Design the foot of a lift-off magazine for microplates, 85.48 (x) by 127.76 (y) mm. The pile weighs up to 30 N. Datum: centre of the underside, z up, mm.

Two channel walls stand at z 16, 92.8 x 134 outside and 87.8 x 129 inside, with M3 screws at x 0 and ±36, z 22. The screws' sleeve nuts, 4 mm, reach out through the walls to y ±72.

Four sprung claws, 18 wide, hold the pile. They turn on 3 mm pins along x, at y ±74, z 5, centred on x ±22. They swing up to z 19.5, and their springs push against y ±78.3. Rods lift them from below at x ±16, y ±70.

Lift posts, 10 x 3, rise to z 18 at x ±38, y ±40.

The stacker's rails have pointed 3 mm pins, 8 high, at x -6, y ±77. Lock studs, 4 mm, reach y ±85.5 at x 5, z 4, and may each take 59 N upwards.

The foot must also stand flat on a bench, and the claws come out for cleaning. 800 a year.

Claws, walls, studs and locating holes must agree closely, so the frame is milled from one piece of 6061, 106 x 160 x 28 mm, and anodised.

The throat is 86.6 x 128.4 mm, slightly narrower than the walls above. It is chamfered from both sides, so a plate's edge meets a slope and not a ledge. At the posts the throat alone would leave 0.3 mm; recesses widen that to 2 mm.

The claws sit in pockets 20 mm deep, open below for the rods. Nothing hangs under the frame, so it stands flat. The pockets leave 1.7 mm of outer wall behind the springs.

Each pivot pin slides into a 3.02 mm hole from the side, and an M4 thread outside it takes a set screw. With that out, pin and claw can be removed. The lock studs are pressed 10.5 mm deep, nearly twice the 5.5 mm that sticks out. The locating holes are 3.3 mm with a countersink, which guides the pins in.

CAD program (build123d, mm):

```python
"""Foot frame."""

from math import radians, tan
from build123d import *

PRESS = 0.02  # a dowel's hole is reamed this much under
LEAD_IN = 30
DECK_Y = 80
SIDE_Y = 77
SHAFT_W = 87.8
SHAFT_L = 129
CHANNEL_T = 2.5
THROAT_W, THROAT_L = 86.6, 128.4  # narrower than the walls and chamfered both ways, so that no edge catches a plate
CHANNEL_X, CHANNEL_Y = SHAFT_W / 2 + CHANNEL_T, SHAFT_L / 2 + CHANNEL_T
FRAME_W, FRAME_H, CHANNEL_Z, FRAME_SCREWS, FRAME_SCREW_Z = 106, 28, 16, (-36, 0, 36), 22
STUD_X = 5
STUD_Z = 4
LOCATOR_X = -6
DOG_X = 22
DOG_Y = 74
DOG_Z = 5
DOG_W = 18
POCKET_H = 20
DOG_BACK = 4.3
DOG_PIN_SEAT = 3.02
POST_X = 43
POST_Y = 40
CUT = Mode.SUBTRACT
X, Y, Z = Vector(1, 0, 0), Vector(0, 1, 0), Vector(0, 0, 1)
SIDES = (-1, 1)


def outline(*corners, mode=Mode.ADD):
    """A polygon in the open sketch; a corner's third number is its radius."""
    anticlockwise = sum(a[0] * b[1] - a[1] * b[0] for a, b in zip(corners, corners[1:] + corners[:1])) > 0
    face = Face(Wire.make_polygon([c[:2] for c in corners[::1 if anticlockwise else -1]]))
    for x, y, r in (c for c in corners if c[2:] and c[2]):
        face = face.fillet_2d(r, [face.vertices().sort_by_distance((x, y, 0))[0]])
    add(face, mode=mode)


def mirrored(*half, flip=(1, -1)):
    """Corners, followed by their mirror images."""
    return [*half, *[(c[0] * flip[0], c[1] * flip[1], *c[2:]) for c in half[::-1]]]


def spots(points, way):
    """Places whose -z points along the way that a drill or screw goes in."""
    return [Location(Plane(p, z_dir=-way)) for p in points]


def disc(d, z0, z1, mode=Mode.ADD):
    with Locations((0, 0, (z0 + z1) / 2)):
        Cylinder(d / 2, abs(z1 - z0), mode=mode)


def holes(points, way, d, depth, counterbore=None, sink=0):
    with Locations(*spots(points, way)):
        disc(d, -depth, 0, CUT)
        if counterbore:
            disc(counterbore[0], -counterbore[1], 0, CUT)
        if sink:
            Cone(d / 2, sink / 2, (sink - d) / 2, align=(Align.CENTER, Align.CENTER, Align.MAX), mode=CUT)


def lead_in(face, width):
    """Chamfers the mouth of the opening in this face."""
    chamfer(face.inner_wires()[0].edges(), width, width / tan(radians(LEAD_IN)), reference=face)


with BuildPart() as frame:
    with BuildSketch():
        outline(*mirrored((FRAME_W / 2, DECK_Y, 1), (5 - FRAME_W / 2, DECK_Y), (-FRAME_W / 2, DECK_Y - 2.5)))
        RectangleRounded(THROAT_W, THROAT_L, 2.2, mode=CUT)
    extrude(amount=FRAME_H)
    lead_in(frame.faces().sort_by(Axis.Z)[0], 1.5)
    with BuildSketch(Plane.XY.offset(CHANNEL_Z)):
        RectangleRounded(2 * CHANNEL_X + 0.6, 2 * CHANNEL_Y, 4.5)
    extrude(amount=FRAME_H, mode=CUT)
    lead_in(frame.faces().filter_by(Axis.Z).sort_by(Axis.Z)[1], 1)
    with BuildSketch(), GridLocations(2 * DOG_X, 0, 2, 1):  # the dogs' pockets
        RectangleRounded(DOG_W + 0.4, 2 * (DOG_Y + DOG_BACK), 2.1)
    extrude(amount=POCKET_H, mode=CUT)
    with BuildSketch(), GridLocations(0, 2 * POST_Y, 1, 2):  # ways for the lift posts
        RectangleRounded(2 * POST_X + 4, 10, 3.1)
    extrude(amount=CHANNEL_Z, mode=CUT)
    holes([(LOCATOR_X, s * SIDE_Y) for s in SIDES], Z, 3.3, 10, sink=5)
    for s in SIDES:
        holes([(x, s * DECK_Y, FRAME_SCREW_Z) for x in FRAME_SCREWS], Y * -s, 4.5, DECK_Y - CHANNEL_Y, (8, 3.5))
        holes([(STUD_X, s * DECK_Y, STUD_Z)], Y * -s, 3.8, 12, (4 - PRESS, 10.5))
        holes([(s * FRAME_W / 2, y * DOG_Y, DOG_Z) for y in SIDES], X * -s, DOG_PIN_SEAT, FRAME_W / 2 - DOG_X, (4, 6.5))  # a set screw shuts each pivot pin in

result = frame.part
```
